We need the cross piece that closes each end of a field robot's frame. One design serves front and rear; 40 a year.

It spans the 1,920 mm between two side rails of 80 × 120 × 5 tube and lies flush with their tops, under a 3 mm deck. The datum is mid-span at mid-height, on the outward face.

- Front: the nose has M8 threads at x = ±655, height 0. The screws go in from our side, and a key must reach them from behind.
- Rear: the tail panel's M8 bolts come from outside at x = ±260 and ±780, height 0.
- Cables pass right through at x = ±930, 17 mm down, in grommets for 20 mm holes.

In the worst case one wheel pulls alone at its drive's peak and twists the piece with 6.4 kN m. It works outdoors, in wet and mud.

Twist decides the section, so it should be closed. I take the rails' own 80 × 120 × 5 tube in S355, which meets them flush and welds wall to wall. The stress is 6.4 kN m / (2 × 75 × 115 × 5 mm³) = 74 MPa.

The tube is sawn to 1,920 mm and drilled. A 5 mm wall would hold only four turns of M8 thread, so the four tail bolts get 12 mm holes for weld bushes, in the outward wall only. For the nose there are 9 mm holes in the outward wall, with 16 mm holes opposite. Those let a 13 mm cap head and its key through the tube.

Two 20 mm holes pass through both walls for the cables. One part carries both hole patterns, which leaves a few holes unused at each end but keeps a single drilling jig. A 7 mm hole in the underside lets out welding gas and water.

The part in build123d (millimetres):

```python
"""End member. The origin is the tube's centre, 40 mm behind the brief's datum: the outward face lies at y = -40. z is up."""

from functools import cache
from build123d import *

WALL_GROMMET_AT = (930, 1348)
NOSE_BOLT_X = 655
DECK_Z = 1425
RAIL = (80, 120, 5)
RAIL_X = 1000
RAIL_Z = DECK_Z - RAIL[1] / 2
TAIL_BOLT_XS = (-780, -260, 260, 780)
CLEAR = {3: 3.4, 4: 4.5, 4.8: 5.5, 5: 5.5, 6: 6.6, 8: 9, 10: 11, 12: 13.5}
BUSH_D = 12
GROMMET_D = 20
VENT = 7  # lets welding gas and water out of closed tubes


def about(size, middle=0):
    return middle - size / 2, middle + size / 2


def spot(axis, point, along):
    """A point that is given across an axis: (y, z) for x, (x, z) for y, (x, y) for z."""
    u, v = point
    return {"x": (along, u, v), "y": (u, along, v), "z": (u, v, along)}[axis]


def boss(d, span, at=((0, 0),), axis="z", mode=Mode.ADD):
    turn = {"x": (0, 90, 0), "y": (90, 0, 0), "z": (0, 0, 0)}[axis]
    with Locations(*[spot(axis, point, sum(span) / 2) for point in at]):
        Cylinder(d / 2, abs(span[1] - span[0]), rotation=turn, mode=mode)


def holes(d, span, at=((0, 0),), axis="z"):
    boss(d, span, at, axis, Mode.SUBTRACT)


def outline(points, radius=0, plane=Plane.XY):
    """A sketch of straight lines, with all corners rounded to radius."""
    area = sum(a[0] * b[1] - b[0] * a[1] for a, b in zip(points, [*points[1:], points[0]]))
    with BuildSketch() as sketch:
        Polygon(*(points if area > 0 else points[::-1]), align=None)
        if radius:
            fillet(sketch.vertices(), radius)
    return plane * sketch.sketch


def rounded(x, y, radius=0, plane=Plane.XY):
    return outline([(x[0], y[0]), (x[1], y[0]), (x[1], y[1]), (x[0], y[1])], radius, plane)


def tube(section, span, axis):
    """A rectangular tube; its width lies along the axis after its own (x, y, z, x)."""
    width, height, wall = section
    plane = {"x": Plane.YZ, "y": Plane.ZX, "z": Plane.XY}[axis].offset(span[0])
    extrude(rounded(about(width), about(height), 2 * wall, plane), span[1] - span[0])
    extrude(rounded(about(width - 2 * wall), about(height - 2 * wall), wall, plane), span[1] - span[0], mode=Mode.SUBTRACT)


MEMBER_HALF = RAIL_X - RAIL[0] / 2
RAIL_BOTTOM = (-RAIL[1] / 2, RAIL[2] - RAIL[1] / 2)


def member_tube(section=RAIL):
    tube(section, about(2 * MEMBER_HALF), "x")
    holes(VENT, RAIL_BOTTOM)


@cache
def make_end_member():
    with BuildPart() as part:
        member_tube()
        holes(BUSH_D, (-RAIL[0] / 2, RAIL[2] - RAIL[0] / 2), [(x, 0) for x in TAIL_BOLT_XS], "y")
        holes(CLEAR[8], (-RAIL[0] / 2, 0), both(NOSE_BOLT_X, 0), "y")
        holes(16, (0, RAIL[0] / 2), both(NOSE_BOLT_X, 0), "y")  # lets the screw's head and its key through
        holes(GROMMET_D, about(RAIL[0]), [(s * WALL_GROMMET_AT[0], WALL_GROMMET_AT[1] - RAIL_Z) for s in (-1, 1)], "y")
    return part.part


def both(x, y):
    return [(x, y), (-x, y)]


result = make_end_member()
```
